This cover closes the underside of a 154 g camera drone and carries its downward camera. Datum: x aft, z above ground, in mm.

- Hull opening: rim at z 8.4, x -22.4 to 37, half-width 17.0 over its outside, narrowing to about 12 in front; its wall is 1.2 thick, and at both sides it runs on aft of the cover.
- From x 27 aft the hull has a floor of its own, with its underside at z 11.85. The gap below it at the cover's aft end is to be shut.
- Four 1.7 mm screws at (-17, ±8.4) and (32, ±8.4), into bosses that end at z 7.45.
- Camera at x -14: a lens 6.5 across and 4 long, on an 8.5 mm square block. It looks down and must not touch the floor.
- A battery slides in from the tail on a level of z 13.1, from x 26 to -7.5.
- A video board, 29 x 20 mm, lies between x -4 and 25, stands on 1 mm tape and gives off 1 W.
- The hull's front has a slot for the nose camera's lead, 2 mm wide at its top and 2.3 at its open foot. It is to be shut up to z 13.2, where the nose camera's bracket begins to cover it.
- The craft's front rests on this cover when the front arms, with their legs, are folded.
- Dry outdoor use. 100,000 a year.

One ABS moulding does the work of cover, feet, camera mount and battery rails. It is a shallow tray with 1.25 mm walls and its underside at z 4.7.

The camera's block rests on the tray's floor and its lens points down a bore, to z 1.95. A hood round it ends at z 1.2, so the lens sits 0.75 mm inside. Two tapered feet at x -6 reach z 0 and keep the hood off a flat floor. A small rib beside the block stops the camera from turning.

Two ribs at y ±12 rise to z 13.1 as rails for the battery. Their aft ends slope at 20 degrees, because the battery's nose arrives from there. Five slots, 8 x 1.2 mm, let heat out under the video board. The screw heads sink into pockets, and an upright tab shuts the foot of the lead slot.

A wall across the aft end rises to z 11.75, just under the hull's floor, but doesn't yet shut the gap there. It stops at y ±14 and the hull's inside is at 15.8, so a hole of 1.8 x 3.45 mm stays open at each side. Above the tray's rim, the wall must be widened to y ±15.5.

The part in build123d (millimetres):

```python
"""Belly cover."""

import functools
import math
from build123d import *

WALL = 1.25  # body shells
RIB = 1.0
DRAFT = 0.6  # degrees, on ribs, bosses and bores
TAPER = math.tan(math.radians(DRAFT))
BIG_CLEAR = 1.95
BIG_POCKET = 3.7
BELLY_Z = 4.7  # underside of the belly cover
HULL_Z = 8.4  # lower edge of the hull
FLOOR_Z = 13.1  # the pack slides on this
SEAM_Z = 39.8
TAIL_X = 70.0
WAIST = 17.6
HULL_X = -23.0
HULL_LEAN = 0.02
HULL_PLAN = [(TAIL_X, WAIST, 0), (-7.5, WAIST, 18), (HULL_X, 12.6, 3)]
FLOOR_START = 27.0
TUNNEL_INSET = (1.75, 2.07)  # of the hull's inner walls from HULL_PLAN, at z 0 and at z 32
RAIL_Y = 12.0
LEAD_IN, LEAD_IN_L = 1.45, 4.0  # ramps of 20 degrees on all that the pack's nose meets
FRONT_FOOT = (-6.0, 10.7)
BELLY_SEAT = 6.2
BELLY_SCREWS = [(-17.0, 8.4), (32.0, 8.4)]
BELLY_END, BELLY_TABS = 37.0, (3, 22)
BELLY_VENT_X, BELLY_VENTS, BELLY_VENT_PITCH, BELLY_VENT = 19.5, 5, 3.2, (8, 1.2)
HOOD_D, HOOD_Z = 10.0, 1.2  # round the downward lens
LENS_D = 6.5
SENSOR_W = 8.5
NECK_BOTTOM = 13.2
DOWN_X = -14.0  # the downward camera
PACK_X = -7.5
CAMERA_WAY = 2.0


def pair(x, y):
    return [(x, -y), (x, y)]


def both(half):
    """The whole outline from its right half."""
    return [*half, *((x, -y, r) for x, y, r in reversed(half))]


def outline(corners, inset=0.0, z=0.0):
    """A closed outline through corners (x, y, radius), with its sides moved inward by inset."""
    points, count = [Vector(c[0], c[1], z) for c in corners], len(corners)
    hand = math.copysign(1, sum(points[k - 1].cross(points[k]).Z for k in range(count)))
    ends = []
    for k, corner in enumerate(corners):
        a, b = (points[k] - points[k - 1]).normalized(), (points[(k + 1) % count] - points[k]).normalized()
        turn = math.atan2(a.cross(b).Z, a.dot(b))
        tip = points[k] + (Vector(-a.Y, a.X) + Vector(-b.Y, b.X)) * (hand * inset / (1 + a.dot(b)))
        r = max(corner[2] - inset * math.copysign(1, turn * hand), 0.2) if len(corner) > 2 and corner[2] else 0
        reach = r * math.tan(abs(turn) / 2)
        ends.append((tip - a * reach, tip + (b - a).normalized() * (r / math.cos(turn / 2) - r) if r else None, tip + b * reach))
    edges = []
    for k, (start, middle, end) in enumerate(ends):
        if middle is not None:
            edges.append(Edge.make_three_point_arc(start, middle, end))
        edges.append(Edge.make_line(end, ends[(k + 1) % count][0]))
    return Wire(edges)


def prism(corners, z0, z1, inset0=0.0, inset1=None, at=Plane.XY):
    """An outline drawn from z0 to z1; its draft is the difference of the two insets."""
    return Solid.make_loft([at * outline(corners, inset0, z0), at * outline(corners, inset0 if inset1 is None else inset1, z1)], ruled=True)


def drafted(corners, z0, z1, inset=0.0, taper=TAPER, at=Plane.XY):
    """An outline that narrows from z0 toward z1."""
    return prism(corners, z0, z1, inset, inset + taper * abs(z1 - z0), at)


def oblong(x0, x1, y0, y1, r=0):
    return [(x0, y0, r), (x1, y0, r), (x1, y1, r), (x0, y1, r)]


def block(x0, x1, y0, y1, z0, z1, r=0, taper=0.0, at=Plane.XY):
    return drafted(oblong(x0, x1, y0, y1, r), z0, z1, taper=taper, at=at)


def rib(a, b, z0, z1, thick=RIB, at=Plane.XY):
    """A drafted rib from a to b in plan, rooted at z0 and thick at its free edge z1."""
    side = Vector(a[1] - b[1], b[0] - a[0]).normalized() * (thick / 2)
    corners = [(p[0] + s * side.X, p[1] + s * side.Y) for p, s in ((a, -1), (b, -1), (b, 1), (a, 1))]
    return drafted(corners, z1, z0, taper=-TAPER, at=at)


def peg(centre, z0, z1, d, taper=TAPER, at=Plane.XY):
    """A boss or a cored hole: d across at z0, narrowing toward z1."""
    plane, high = Plane(at.from_local_coords((*centre, z0)), x_dir=at.x_dir, z_dir=at.z_dir * math.copysign(1, z1 - z0)), abs(z1 - z0)
    return Solid.make_cone(d / 2, d / 2 - taper * high, high, plane) if taper else Solid.make_cylinder(d / 2, high, plane)


def across(corners, half=60.0):
    """A side view (x, z, radius), drawn right across."""
    return prism(corners, -half, half, at=Plane.XZ)


def mirrored(*solids):
    """Solids of the right side, and their images on the left."""
    return [*solids, *(s.mirror(Plane.XZ) for s in solids)]


def hull_inset(z):
    return HULL_LEAN * (SEAM_Z - z)


@functools.cache
def belly(inset=0.0):
    with BuildPart() as form:
        add(drafted(both([(BELLY_END, WAIST, 3.5), HULL_PLAN[1], (HULL_X, HULL_PLAN[2][1], 3.5)]), HULL_Z + bool(inset), BELLY_Z + inset, hull_inset(HULL_Z) + 0.2 + inset - 0.05 * bool(inset), 0.05))
        fillet(form.edges().group_by(Axis.Z)[0], 1.5 - inset)
    return form.part


floor = BELLY_Z + WALL
with BuildPart() as cover:
    add(belly())
    add(belly(WALL), mode=Mode.SUBTRACT)
    add(peg((DOWN_X, 0), BELLY_Z + 0.1, HOOD_Z, HOOD_D, 0.18))  # the downward lens's hood
    add(peg((DOWN_X, 0), floor, 0, LENS_D + 0.2), mode=Mode.SUBTRACT)
    add(mirrored(prism(oblong(FRONT_FOOT[0] - 3.5, FRONT_FOOT[0] + 3.5, FRONT_FOOT[1] - 1.7, FRONT_FOOT[1] + 1.7, 1.3), BELLY_Z + 0.1, 0, 0, 0.7)))
    # Inside
    end = FLOOR_START - 0.6
    ramp = across([(end - LEAD_IN_L, FLOOR_Z), (end + LEAD_IN_L, FLOOR_Z - 2 * LEAD_IN), (end + LEAD_IN_L, FLOOR_Z + 1), (end - LEAD_IN_L, FLOOR_Z + 1)])
    add(mirrored(rib((PACK_X + 0.5, RAIL_Y), (end, RAIL_Y), floor - 0.1, FLOOR_Z) - ramp))  # rails for the pack
    front = HULL_X + hull_inset(HULL_Z) + 0.3
    add(block(front, front + 1.1, -CAMERA_WAY / 2 - 0.05, CAMERA_WAY / 2 + 0.05, HULL_Z - 0.1, NECK_BOTTOM + 0.5, taper=TAPER))  # shuts the foot of the slot for the nose camera's lead
    add(mirrored(*(rib((x, RAIL_Y), (x, WAIST - TUNNEL_INSET[0] - 0.25), floor - 0.1, HULL_Z + 1.5) for x in BELLY_TABS)))  # these locate it in the hull
    add(block(BELLY_END - 2.0, BELLY_END - 1.0, -14, 14, HULL_Z - 1, FLOOR_Z - WALL - 0.1, taper=TAPER))
    add(block(DOWN_X + SENSOR_W / 2 + 0.1, DOWN_X + SENSOR_W / 2 + 1, -3, 3, floor - 0.1, floor + 1.2))  # clocks the camera
    for at in (at for screw in BELLY_SCREWS for at in pair(*screw)):
        add(peg(at, floor - 0.1, BELLY_SEAT + WALL, BIG_POCKET + 2, 0))
        add([peg(at, BELLY_Z, BELLY_SEAT, BIG_POCKET, 0), peg(at, BELLY_Z, HULL_Z, BIG_CLEAR, 0)], mode=Mode.SUBTRACT)
    with BuildSketch(Plane.XY.offset(BELLY_Z)):  # vents for the video board
        with Locations((BELLY_VENT_X, 0)):
            with GridLocations(0, BELLY_VENT_PITCH, 1, BELLY_VENTS):
                SlotOverall(*BELLY_VENT)
    extrude(amount=WALL, mode=Mode.SUBTRACT)

result = cover.part
```
